Water leaves a ducted propeller of an underwater robot at 190 N of thrust, and a guard must cover that exit without choking it. No 12 mm test finger may pass.

Heights count from the duct's end face, a ring from 152 to 160 mm diameter. Three bosses on the duct have 2.6 mm pilot holes, 84 mm from the axis and 120° apart. The propeller's spinner, 76 mm across, stands 26 mm out of the duct, its edge rounded by 30 mm; the blades end about 20 mm inside. The guard may reach 50 mm out. It comes off with a screwdriver whenever the propeller is changed, and lives in seawater and sun. Forty a year.

A flat grille would hit the spinner, so the guard is a shallow basket. Its bars rise 29 mm from the rim to a flat top, which clears the spinner's tip by 3 mm; it is 35 mm high in all.

Six rings, 2.4 mm thick and 6 mm deep, stand 10.5 mm apart. That stops the 12 mm finger and leaves 10.5 of every 12.9 mm open, about 81% before the ribs. The bars stand on edge to the flow: thin where the water meets them, deep where they bend. Six ribs of the same section join the rings and cross in the middle, where they divide the last opening.

Such a basket would need a costly mould, and 40 a year don't repay it. Printed in PA12 powder it needs no supports and doesn't rust.

Three ears, 3 mm thick with 4 mm holes, reach out to the duct's pilots for tapping screws, so three screws open the way to the propeller.

CAD program (CadQuery, mm):

```python
"""Duct guard. A basket over the duct's exit and the spinner; it comes off for the propeller. z points out of the duct, whose end face is at z = 142"""

import cadquery as cq

DUCT_BORE, DUCT_D, DUCT_Z, DUCT_L = 150, 168, 90, 52
GUARD_BAR, GUARD_DEPTH, GUARD_GAP, GUARD_RIBS, GUARD_RISE, GUARD_EAR = 2.4, 6, 10.5, 6, 29, 10      # no 12 mm finger passes


def around(count, start=0):
    return [start + 360 * k / count for k in range(count)]


DUCT_END_Z = DUCT_Z + DUCT_L
GUARD_SCREW_R = DUCT_D / 2


def guard_ring(r, z):
    """One ring of a guard, of rectangular section; z is its edge toward the duct."""
    return (
        cq.Workplane("XY", origin=(0, 0, z))
        .circle(r + GUARD_BAR / 2)
        .circle(r - GUARD_BAR / 2)
        .extrude(GUARD_DEPTH)
    )


GUARD_EAR_T = 3

rim, pitch = DUCT_BORE / 2 + 2.2, GUARD_GAP + GUARD_BAR
knee, top = rim - 4 * pitch, DUCT_END_Z + GUARD_RISE

rib = (
    cq.Workplane("XZ")
    .polyline([(rim, DUCT_END_Z), (rim, DUCT_END_Z + GUARD_DEPTH), (knee, top + GUARD_DEPTH), (0, top + GUARD_DEPTH), (0, top), (knee, top)])
    .close()
    .extrude(GUARD_BAR / 2, both=True)
)

ear = (
    cq.Workplane("XY", origin=(0, 0, DUCT_END_Z))
    .moveTo(rim, -GUARD_EAR / 2)
    .lineTo(GUARD_SCREW_R, -GUARD_EAR / 2)
    .threePointArc((GUARD_SCREW_R + GUARD_EAR / 2, 0), (GUARD_SCREW_R, GUARD_EAR / 2))
    .lineTo(rim, GUARD_EAR / 2)
    .close()
    .moveTo(GUARD_SCREW_R, 0)
    .circle(2)
    .extrude(GUARD_EAR_T)
)

piece = guard_ring(rim, DUCT_END_Z)
for k in range(1, 6):
    piece = piece.union(guard_ring(rim - k * pitch, DUCT_END_Z + GUARD_RISE * min(k / 4, 1)))
for angle in around(GUARD_RIBS, 30):
    piece = piece.union(rib.rotate((0, 0, 0), (0, 0, 1), angle))
for angle in around(3, 30):
    piece = piece.union(ear.rotate((0, 0, 0), (0, 0, 1), angle))

result = piece
```
